A 180 g servo motor, which drives a robot's wrist by a toothed belt, needs a mount that also sets the belt's tension. The forearm offers a flat recess 54 x 29 mm and 4.5 deep, long side along the forearm, with two M3 threads 38 mm apart on its long centre line and a window between them for the motor; the motor is 25 mm square, with a Ø20 x 2 pilot and two holes for M2.5 screws at opposite corners on Ø28, put in from behind and reaching 4 mm past its face. The belt runs at 15.5° to the forearm and pulls with about 25 N; build 800 a year.

A flat plate is enough if it can slide. It is laser cut from 5052 sheet, 50 x 28 mm with 4 mm corners, then tapped and deburred.

The thickness is 4 mm: that uses the full reach of the motor's M2.5 screws and still lies 0.5 mm below the recess's edge. A 20.2 mm hole centres the motor by its pilot.

The two M3 screws go through slots 3.4 mm wide with 3 mm of travel along the forearm. The belt runs 15.5° off that line, so 3 x cos 15.5° = 2.9 mm of it tightens the belt. The plate needs 53 mm of length to slide and has 54. The recess's long sides leave 0.5 mm each and keep it roughly square while the belt is set. A pull of 25 N is little for two M3 screws to hold by friction.

CAD program (OpenSCAD, mm):

```openscad
// J5 motor plate.

$fn = 96;

// An AC servo motor
pilot_d = 20;
pcd = 28;
motor_screw = 2.5;

clear_3 = 3.4;
plate_t = 4;
small_plate = [50, 28];
small_slots = 38;
slide = 3;
radius = 4;
eps = 0.01;

module rounded_rectangle(size, r) {
    offset(r = r)
        square([size[0] - 2 * r, size[1] - 2 * r], center = true);
}

// Places its children on a bolt circle.
module on_circle(pcd, count, start = 0) {
    for (k = [0 : count - 1])
        rotate(start + 360 * k / count)
            translate([pcd / 2, 0])
                children();
}

module slot(travel, d) {
    hull()
        for (s = [-1, 1])
            translate([s * travel / 2, 0])
                circle(d = d);
}

// The motor slides with it to tighten the belt
module motor_plate() {
    difference() {
        linear_extrude(plate_t)
            rounded_rectangle(small_plate, radius);

        translate([0, 0, -eps])
            linear_extrude(plate_t + 2 * eps) {
                circle(d = pilot_d + 0.2);

                // threads tapped afterwards
                on_circle(pcd, 2, 45)
                    circle(d = motor_screw);

                for (s = [-1, 1])
                    translate([s * small_slots / 2, 0])
                        slot(slide, clear_3);
            }
    }
}

motor_plate();
```
